Please design the core of a shopping trolley's push bar. It gets a plastic sleeve over it, so looks don't matter, but strength does.

Datum is the middle of the bar. At 288.6 mm to each side it passes through a loop of steel rod with a clear bore of 20.6 mm. A plastic cap with a 16.5 mm plug closes each end. One 3.5 mm tapping screw enters from below at 269 mm on each side and holds the cap.

A coin lock sits 252 mm to the right. A 10 mm peg on it must pass right through the bar to stop the lock turning. The peg leans 25° from the line of the screws, its top toward the shopper, and so stands 14° from upright.

The lock's chain leaves it 271.6 mm to the right of the datum. People tug at the chain with up to 500 N, straight back, which also twists the lock with 10.5 Nm. Expect damp inside. 50,000 a year.

Stock steel tube, 20 x 1.5 mm in S235, fits the loops with 0.3 mm all round and takes the 16.5 mm plugs in its 17 mm bore. Sawn to 582 mm, it ends 2.5 mm beyond the middle of each loop.

The tug acts 17 mm from the right loop, which gives 500 × 17 × 560.2 / 577 = 8 Nm. To be safe it is reckoned at the lock's middle, 36.6 mm from the loop, where it would bend the tube with 500 × 36.6 × 540.6 / 577 = 17 Nm. The peg's hole is 10.3 mm and goes through both walls. It lies nearly upright while the pull is level, so it takes metal mostly from near the neutral axis. With its lean of 14°, about 290 mm³ of section modulus remains, and the stress is about 59 MPa. Using both walls also spreads the twist: 10.5 Nm over 18.5 mm is some 570 N on each, or 38 MPa on the hole's edge.

The screw holes are 2.8 mm pilots in the lower wall only. After drilling, the tube is zinc plated. Plating hardly reaches into so long a bore, so the inside then gets a coat of cavity wax against the damp.

The part in OpenSCAD (millimetres):

```openscad
// Handle tube. The origin is the middle of the bar; y runs to the shopper's left, and z up the line of the screws, whose top leans 11 degrees from upright, away from the shopper.

$fn = 96;

// of the trolley's basket, in the trolley's own x, y and z: half width at x = 0 on its upper belt wire; the walls close toward the nose and open upward, to nest
HALF_WIDTH = 253.5;
TAPER = 3.7;
FLARE = 2;
RIM_RISE = -1.6;
MESH_D = 4;
BELT_D = 6;
UPPER_BELT = [867, RIM_RISE];
SKIN = MESH_D / 2 + BELT_D;  // from the wall to the outside of belts and rim
BAR_X = -311;
BAR_Z = 966;
BAR_TILT = 11;
ARM_D = 7;
TUBE_D = 20;
TUBE_WALL = 1.5;
TUBE_END = 2.5;
CAP_SCREW_AT = 19.5;
SCREW_PILOT = 2.8;
LOCK_Y = -252;
LOCK_RISE = 14;
PEG_HOLE = 10.3;
SIDES = [-1, 1];
WALL_NORMAL = [tan(TAPER), 1, -tan(FLARE)];

// A point of the left wall, or so far outside it.
function on_wall(x, z, out = 0) =
    [x, HALF_WIDTH - x * tan(TAPER) + (z - UPPER_BELT[0]) * tan(FLARE) + out * norm(WALL_NORMAL), z];

BAR = on_wall(BAR_X, BAR_Z, SKIN + ARM_D / 2);  // the middle of the left loop, in the trolley's own x, y and z
TOP_TILT = BAR_TILT + LOCK_RISE;  // between the line of the screws and the lock's peg
CAP_SCREWS = [for (s = SIDES) s * (BAR.y - CAP_SCREW_AT)];
bore = TUBE_D - 2 * TUBE_WALL;
half = BAR.y + TUBE_END;
eps = 0.01;

module tube() {
    rotate([90, 0, 0])
        difference() {
            cylinder(d = TUBE_D, h = 2 * half, center = true);
            cylinder(d = bore, h = 2 * (half + eps), center = true);
        }
}

module screw_hole() {
    translate([0, 0, -TUBE_D])
        cylinder(d = SCREW_PILOT, h = TUBE_D);
}

module peg_hole() {
    cylinder(d = PEG_HOLE, h = 2 * TUBE_D, center = true);
}

difference() {
    tube();
    for (y = CAP_SCREWS)
        translate([0, y, 0])
            screw_hole();
    translate([0, LOCK_Y, 0])
        rotate([0, -TOP_TILT, 0])
            peg_hole();
}
```
